A vertical mill's cutter is driven by this shaft at 63 to 4,050 rpm; it takes R8 tools (mouth 31.75 mm, taper 16 degrees 51 minutes, shank 24.11 mm, 101.6 mm long, with a 4.1 mm keyway from 60 mm inward), drawn up by an 11.1 mm drawbar from the top. Measured from the nose face, a sealing ring with a 48.4 mm hole surrounds it from 25 to 40 mm, two 35 mm bearings and their spacer fill 40 to 114 under an M35 x 1.5 locknut with tab washer, and a 30 mm bearing sits at 260 to 276. Higher up, two hubs with 23 x 28 x 6 splines lie between 282 and 416 mm, and the shaft slides 127 mm down through them; it carries 227 N m, and 2 kN sideways 60 mm below the nose, for 2,500 machines a year.

Tool changes wear the socket while cutting bends and twists the shaft, so I chose a case-hardening steel: hard at the nose, tough inside. It is gun drilled and turned from bar, then the socket and bearing seats are ground.

The 48 mm collar leaves a 0.2 mm gap in the sealing ring, and its shoulder carries the lower bearing. There the bending is 2 kN x 108.5 mm = 217 N m; on a 35 mm seat bored to 24.13 that gives 217,000 / 3,258 mm³ = 67 MPa.

Torque is worst in the 22 mm neck below the splines, where their cutter runs out: with the 12 mm drawbar bore, 227,000 / 1,906 mm³ = 119 MPa. The neck is only 4 mm long, so a hob or disc cutter would run on into the 30 mm bearing seat. The gaps must be milled with a tapered end mill, 5.9 mm at the tip and 60 degrees included: stopped with its axis at 282 mm, it nicks the seat's edge down to 276.8, still clear of the bearing's end at 276.

The splines run to the top, at 568 mm. With the shaft 127 mm down they still reach 441, past the upper hub's end at 416.

A small screw 78 mm from the nose keys the tool. It lies under the bearing spacer, which keeps it from working out. A slot across the M35 thread takes the washer's tab.

The part in CadQuery (millimetres):

```python
"""Spindle. Origin in the nose's face."""

from math import asin, cos, degrees, radians, sin, tan
import cadquery as cq


def polar(r, angle):
    return r * cos(radians(angle)), r * sin(radians(angle))


BEARING = {7207: (35, 72, 17)}
TAB_SLOT = (6, 2.5)
NOSE_Z = -168
SPINDLE_TOP = 400
NOSE_BEARINGS = (-128, -71)
TAIL_BEARING = 92
R8_MOUTH = 31.75
R8_BORE = 24.13
R8_ANGLE = 16.85
R8_L = 101.6
SPLINE = (6, 23, 28, 6)  # ISO 14: count, root, outside, width


def turned(profile):
    """Revolves corners (r, z)."""
    return cq.Workplane("XZ").polyline(profile).close().revolve(360, (0, 0, 0), (0, 1, 0))


def stepped(start, *steps, hole=0, edge=0.5):
    """A shaft or sleeve along z from start, by (diameter, end) steps, with both ends chamfered."""
    profile, z = [], start
    for d, end in steps:
        profile += [(d / 2, z), (d / 2, end)]
        z = end
    (r0, _), (r1, _) = profile[0], profile[-1]
    if edge:
        profile = [(r0 - edge, start), (r0, start + edge), *profile[1:-1], (r1, z - edge), (r1 - edge, z)]
    return turned([(hole / 2, start), *profile, (hole / 2, z)])


NOSE_SEAT = (NOSE_BEARINGS[0], NOSE_BEARINGS[1] + BEARING[7207][2])


def r8_profile(gap, past):
    """Radius and height of the R8 socket, less a gap at the straight seat."""
    slope = tan(radians(R8_ANGLE / 2))
    return [(R8_MOUTH / 2 + past * slope, -past), (R8_BORE / 2 - gap, (R8_MOUTH / 2 - R8_BORE / 2 + gap) / slope)]


COLLET_SCREW_Z = 78
SPINDLE_SEATS = [(35, *(z - NOSE_Z for z in NOSE_SEAT)), (30, TAIL_BEARING - NOSE_Z, TAIL_BEARING + 18 - NOSE_Z)]  # diameter and ends
SPINDLE_L, DRAWBAR_BORE, SPINDLE_TAB_SLOT = SPINDLE_TOP - NOSE_Z, 12, (SPINDLE_SEATS[0][2] - 3, SPINDLE_SEATS[0][2] + 15)


def spindle_blank(stock=0):
    """As turned, with stock to grind on the seats and in the socket."""
    (nose_d, nose, nut), (tail_d, neck, tail) = SPINDLE_SEATS
    socket = [(r - stock, z) for r, z in [*r8_profile(0, 1), (R8_BORE / 2, R8_L + 6)]]  # R8 spindle
    shaft = stepped(
        0,
        (48, nose),
        (nose_d + 2 * stock, nut - 3),
        (32.6, nut),
        (nose_d, nut + 11),
        (tail_d - 0.5, neck),
        (tail_d + 2 * stock, tail),
        (SPLINE[1] - 1, tail + 4),
        (SPLINE[2], SPINDLE_L),
        edge=0.8,
    )
    return shaft.cut(turned([(0, -1), *socket, (DRAWBAR_BORE / 2, R8_L + 8.15), (DRAWBAR_BORE / 2, SPINDLE_L), (0, SPINDLE_L)]))


SPLINE_FLANK = 180 / SPLINE[0]
SPLINE_ROOT = polar(SPLINE[1] / 2, SPLINE_FLANK - degrees(asin(SPLINE[3] / SPLINE[1])))  # a corner of the gap that lies on +x

(root_x, root_y), (run_x, run_y) = SPLINE_ROOT, polar(4, SPLINE_FLANK)
gap_start = SPINDLE_SEATS[1][2] + 2
gap = (
    cq.Workplane("XY", origin=(0, 0, gap_start))
    .polyline([(root_x, root_y), (root_x + run_x, root_y + run_y), (root_x + run_x, -root_y - run_y), (root_x, -root_y)])
    .close()
    .extrude(SPINDLE_L - gap_start)
)

spindle = spindle_blank()
for k in range(SPLINE[0]):
    spindle = spindle.cut(gap.rotate((0, 0, 0), (0, 0, 1), (2 * k + 1) * SPLINE_FLANK))

collet_screw = cq.Workplane("YZ", origin=(0, 0, COLLET_SCREW_Z)).circle(4 / 2).extrude(18)

width, depth = TAB_SLOT
slot_start, slot_end = SPINDLE_TAB_SLOT
tab_slot = (
    cq.Workplane("YZ", origin=(SPINDLE_SEATS[0][0] / 2 - depth, 0, (slot_start + slot_end) / 2))
    .slot2D(slot_end - slot_start, width, 90)
    .extrude(SPINDLE_SEATS[0][0] / 2 + depth)
)

result = spindle.cut(collet_screw).cut(tab_slot)
```
